Under a robot's disinfectant tank lies a metal plate, and under that the electronics. Whatever drips or is spilt must be caught and led away.

Datum: tower axis on the plate; y rearward.
- The tank covers x ±92, y ±105 and weighs 9 kg full. It stands on two rubber strips across, 170 x 30 and 5 mm thick, at y ±78.
- Drips also fall from pump ports at x 104, y 12 and 32, and from a lip below the filling door at y 121, over x ±83.
- Posts 20 square stand at x ±110, y ±90; 5 mm rods at x ±110, y −22.
- Plate: M4 threads at x ±74, y ±78, a 16 mm hole at x 112, y 30 for a drain, and a 30 mm hole at x 62, y 0 for the tank's outlet.
- The tank's outlet, a 20 mm shank, passes at x 62, y 0 and needs a seal.
- Outer covers begin at x and y ±134.

The tray has to reach past the posts on one side only, which gives it its shape: a rectangle between the posts, with a wing on the right that passes between post and rod to catch the pump's drips.

It is vacuum formed from 2 mm polypropylene, which withstands the liquid and lets the drain spout be welded in. One low-cost tool serves 150 a year. Forming asks for 4 degrees of draft and rounded corners.

- The sides are 20 mm high. At the rim they reach x ±98.4 beside the posts, 1.6 mm clear.
- The rear edge at y 129 lies beyond the door lip's drip line.
- The drain hole, 10.2 mm, is in the wing, clear of the tank.
- A 25 mm hole takes a grommet that seals on the outlet's shank.
- The four screw holes lie under the tank's strips, which can cover the heads. The plate beneath carries the weight.

The part in CadQuery (millimetres):

```python
"""Drip tray."""

import math
import cadquery as cq

SIDES = (1, -1)


def tan(degrees):
    return math.tan(math.radians(degrees))


def pairs(*points):
    """Each point, and its mirror image across x = 0."""
    return [(side * x, y) for x, y in points for side in SIDES]


def corners(x, y):
    return pairs((x, -y), (x, y))


CLEAR = {3: 3.4, 4: 4.5, 5: 5.5, 6: 6.6, 8: 9}
GROMMET_WALL = 2.5
TRAY = [(-97, -111, 14), (97, -111, 14), (97, -10, 8), (128, -10, 10), (128, 54, 10), (97, 54, 8), (97, 129, 14), (-97, 129, 14)]  # it reaches under the pump's ports and the lip below the filling door
TRAY_H, TRAY_T, TRAY_DRAFT, TRAY_SCREWS = 20, 2, 4, corners(74, 78)
DRAIN_AT = (112, 30)
DRAIN_HOLE = 10.2
OUTLET_AT = (62, 0)
OUTLET_SHANK = 20  # the tray's grommet seals on it, and is wide enough for the outlet's hose to be drawn up through it with its clip
OUTLET_SEAT = OUTLET_SHANK + 2 * GROMMET_WALL


def outline(points, z, inset=0):
    """The wire at height z of a counter-clockwise, square-cornered outline with round corners, moved inward by inset."""
    wire = cq.Workplane("XY", origin=(0, 0, z))
    for k, (x, y, r) in enumerate(points):
        before, after = points[k - 1], points[(k + 1) % len(points)]
        corner = cq.Vector(x, y)
        u = (corner - cq.Vector(*before[:2])).normalized()
        v = (cq.Vector(*after[:2]) - corner).normalized()
        convex = u.cross(v).z > 0
        r = r - inset if convex else r + inset
        corner += cq.Vector(-u.y - v.y, u.x + v.x) * inset
        start, end = corner - u * r, corner + v * r
        middle = corner + (v - u) * (r * (1 - math.sqrt(0.5)))
        wire = wire.lineTo(start.x, start.y) if k else wire.moveTo(start.x, start.y)
        wire = wire.threePointArc((middle.x, middle.y), (end.x, end.y))
    return wire.close().val()


def tray_body(inset=0):
    wires = [outline(TRAY, z, inset - z * tan(TRAY_DRAFT)) for z in (inset, TRAY_H)]
    body = cq.Workplane("XY", obj=cq.Solid.makeLoft(wires, True))
    return body.faces("<Z").edges().fillet(5 - inset)


result = (
    tray_body()
    .cut(tray_body(TRAY_T))
    .pushPoints(TRAY_SCREWS)
    .circle(CLEAR[4] / 2)
    .cutBlind(TRAY_T)
    .pushPoints([DRAIN_AT])
    .circle(DRAIN_HOLE / 2)
    .cutBlind(TRAY_T)
    .pushPoints([OUTLET_AT])
    .circle(OUTLET_SEAT / 2)
    .cutBlind(TRAY_T)
)
```
